On a radio-controlled buggy the bumper is a plate that leans forward from its foot. This part ties the plate to the front shock tower, part of the way up, and softens knocks.

- Bumper side: two upright boss faces, 21 mm apart across the car, each with a clearance hole for an M3 screw that reaches 7 mm past the face.
- Tower side: two such faces, also 21 mm apart and at the same height, 44.4 mm behind the first pair and facing them. Their screws also reach 7 mm past the face.
- It holds the plate steady in normal driving.
- When the car hits a kerb at 5 km/h, the push rises to about 300 N. The part should close by at least 10 mm on the way and mustn't shatter; staying bent is acceptable.
- Outdoor use, with sand and splashes; 20,000 a year.

A straight strut would pass the whole blow to the tower, so the middle of this brace is an oval ring that can fold. It measures 44 × 20 mm, with a band 2.2 mm thick and 6 mm high. At the screw lines the two sides are 13 mm apart inside, more than the 10 mm asked for.

The ring is a soft spring. At 50 N each end carries 25 N on an arm of about 10.4 mm, and 25 × 10.4 / 4.84 = 54 MPa at most, about where damp nylon starts to yield. Harder hits fold it and may leave it bent. That calls for unfilled PA6, which stretches a long way before it breaks.

Four bosses, 7 mm across, reach the seats. Their 2.5 mm pilots are 7.8 mm deep, so the screws form their own threads and don't bottom. The ring leaves the injection mould upwards, and slides from front and back form the pilots.

The model, in FreeCAD:

```python
"""Bumper brace."""

from math import cos, radians, sin, tan

import FreeCAD as App
import Part
from FreeCAD import Vector

CAMBER = 2
KICK = 25
PILOT = 2.5
SIDES = (1, -1)
TYRE_R = 54.5
TYRE_AT = 13
PAD_X, LAND = 10.5, 2.5  # the level pads on a tower, from its middle
WHEEL_Z = TYRE_R - (TYRE_AT - 1) * sin(radians(CAMBER))
TOWER_Y = -8
OVAL_Z = 83.5
OVAL_Y = -22
OVAL = (22, 10)
OVAL_FRONT = -42

# the middle of the leaning tower at the height OVAL_Z, less the land
tower = TOWER_Y / cos(radians(KICK)) + (OVAL_Z - WHEEL_Z) * tan(radians(KICK))
rear = tower - LAND
posts = [s * PAD_X for s in SIDES]


def rounds(y, length, d):
    """A round on each side, from y along +y (or -y for a negative length)."""
    along = Vector(0, length, 0)
    return [Part.makeCylinder(d / 2, abs(length), Vector(x, y, 0), along) for x in posts]


def oval(rx, ry, h):
    """An elliptical plate, h thick to each side of the XY plane."""
    edge = Part.Ellipse(Vector(0, OVAL_Y, 0), rx, ry).toShape()
    face = Part.Face(Part.Wire([edge]))
    return face.extrude(Vector(0, 0, h)).fuse(face.extrude(Vector(0, 0, -h)))


brace = oval(*OVAL, 3)
brace = brace.fuse(rounds(OVAL_FRONT + 8, rear - OVAL_FRONT - 16, 4))
for y, toward in ((OVAL_FRONT, 1), (rear, -1)):
    brace = brace.fuse(rounds(y, toward * 9, 7))
    brace = brace.cut(rounds(y, toward * 7.8, PILOT))

opening = oval(OVAL[0] - 2.2, OVAL[1] - 2.2, 4)

result = brace.cut(opening)
Part.show(result)
```
